This shaft carries and drives the flail rotor of a mower at 2,700 rpm. Distances are from the rotor's middle. The rotor drum has a 30 mm bore in each end hub, from 347 to 403 mm; 30 mm bearing inserts with set screws follow from 417 to 455 mm on both sides. A loose sleeve with a 30.1 mm bore fills the 14 mm between each hub and its bearing. On the right, a belt pulley with a 30 mm bore sits from 460 to 504 mm, and a sheet cover closes the space at 513 mm. Hubs and pulley have keyways for 8 mm keys. The torque is 29 N m, and the belt pulls sideways with about 700 N. The drum is already in its housing when the shaft goes in from one side. Yearly need: 300.

Since the shaft is pushed through both hubs from one side, and the bearings slide on afterwards, it has no collar. It is one plain diameter, 30 mm less 0.04 mm so that it slides, and keys carry the torque. Along the shaft, set screws hold the bearings and the pulley, and the sleeves hold the drum between the bearings.

The belt acts about 46 mm outside the middle of the right bearing: 700 × 46 / 2,650 mm³ = 12 MPa. C45 bright bar has ample reserve for blows from the flails.

The length is 965 mm, from 508 mm on the right to 457 mm on the left. It stands a few millimetres out of the pulley and the left bearing, and stays 5 mm clear of the cover.

Only the right hub is keyed, close to the pulley, with a seat 45 mm long; the pulley's seat is 36 mm. Both face the same way, so they are milled in one clamping. The bar is faced, centred at both ends and ground between the centres to run true. The centres are 60° cones, 8.5 mm wide at the face, because a grinder's 60° points would touch only with their tips in 90° cones. A sharp point reaches 7.4 mm into them, so a 4 mm pilot hole, 9 mm deep from the face, keeps its tip free.

CAD program (CadQuery, mm):

```python
"""Rotor shaft."""

import math
import cadquery as cq

SLIP = 0.04  # off a shaft that slides into a hub or a bearing insert
KEY_W = 8
KEY_H = 7
KEY_SINK = 4
ROTOR_D, ROTOR_SHAFT_XS = 30, (-508, 457)
ROTOR_KEYS = [(-378, 45), (-482, 36)]  # middle, length


def keyseats(d, keys):
    """Round-ended key seats (middle, length) in a shaft along z, toward +x."""
    seats = cq.Workplane("YZ").workplane(offset=d / 2 - KEY_SINK)
    for middle, length in keys:
        seats = seats.pushPoints([(0, middle)]).slot2D(length, KEY_W, 90)
    return seats.extrude(KEY_H)


CENTRE_D, PILOT_D, CENTRE_DEPTH = 8.5, 4, 9  # the pilot hole keeps the grinder's points off the bottom
CONE_DEPTH = (CENTRE_D - PILOT_D) / 2 / math.tan(math.radians(30))  # 60 degree centres
d = ROTOR_D
ends = ROTOR_SHAFT_XS
keys = ROTOR_KEYS

r, (z0, z1) = (d - SLIP) / 2, ends
result = (
    cq.Workplane("XZ")
    .polyline([(0, z0 + CENTRE_DEPTH), (PILOT_D / 2, z0 + CENTRE_DEPTH), (PILOT_D / 2, z0 + CONE_DEPTH), (CENTRE_D / 2, z0), (r - 1, z0), (r, z0 + 1),
               (r, z1 - 1), (r - 1, z1), (CENTRE_D / 2, z1), (PILOT_D / 2, z1 - CONE_DEPTH), (PILOT_D / 2, z1 - CENTRE_DEPTH), (0, z1 - CENTRE_DEPTH)])
    .close()
    .revolve(360, (0, 0, 0), (0, 1, 0))
    .cut(keyseats(d, keys))
)
```
